This piece insulates a transformer's output winding from an earthed copper screen laid over it. The output winding is 109.9 × 82.2 mm outside with 25 mm corners, and 81.4 mm tall. The screen is equally tall, and both are centred in the coil's height.

Boards above and below the coil leave 92 mm between them. Across the 82.2 mm width, the core and the later layers leave 1.6 mm on each side.

It must stand 2.5 kV for one minute, with at least 9 mm of creepage from winding to screen round its edge. Where the screen's earth tab rises to that edge, 5 mm is enough. The coil runs at up to 115 °C and is dipped in varnish afterwards. Yearly need: 3,000.

Paper backed with polyester film, wound straight on over the turns, follows the winding's shape and needs no tool. Several turns also cover a pinhole in any one of them.

The build is 0.6 mm in the window, well inside the 1.6 mm available, and about 0.8 mm at the far ends, where the layers lie looser. At 2.5 kV the 0.6 mm sees 4.2 kV/mm; the withstand test has to confirm it.

Creepage sets the height. The barrier is 91.4 mm tall, so it stands 5 mm past the copper at each end. The path up one face and down the other is then 10 mm, and 5 mm at the tab. It also leaves 0.6 mm of play between the end boards. The barrier has no holes or slits, as any opening would shorten that path.

The model, in CadQuery:

```python
"""Inner barrier."""

import cadquery as cq

CORE_W = 168
CORE_H = 150
STACK = 72
LEG = CORE_W / 6
TONGUE, WINDOW_H = 2 * LEG, CORE_H - 2 * LEG
BOARD_T, WEDGE_T, END_PLAY = 1, 2, 0.6  # sheets are laced in until the wedges drive tight; drawn size on size
FORMER_T, FORMER_R, FORMER_PLAY = 1.5, 4, 0.3  # the bore is 0.6 over the tongue, as on an EI bobbin
COIL_H, COIL_X, COIL_R = WINDOW_H - 2 * BOARD_T - END_PLAY, 74, 51
FORMER_X, FORMER_Y = STACK / 2 + WEDGE_T + FORMER_T, TONGUE / 2 + FORMER_PLAY + FORMER_T
BUILD = {"secondary": 11.3, "inner barrier": 0.6, "screen": 0.3, "outer barrier": 0.6, "inner primary": 7.6, "outer primary": 4.3, "wrap": 0.5}
COIL_Y = FORMER_Y + sum(BUILD.values())


def span(first, last=None):
    """Where a run of the coil's layers begins and ends, measured from the former."""
    names, builds = list(BUILD), list(BUILD.values())
    return sum(builds[:names.index(first)]), sum(builds[:names.index(last or first) + 1])


def outline(build):
    """Half length, half width and corner radius of the coil at this build."""
    share = build / (COIL_Y - FORMER_Y)
    return FORMER_X + share * (COIL_X - FORMER_X), FORMER_Y + build, FORMER_R + share * (COIL_R - FORMER_R)


def block(build, height):
    """The coil as a solid block out to this build."""
    x, y, radius = outline(build)
    return cq.Workplane("XY").box(2 * x, 2 * y, height).edges("|Z").fillet(radius)


name = "inner barrier"
height = COIL_H

inner, outer = span(name)
result = block(outer, height).cut(block(inner, height))
```
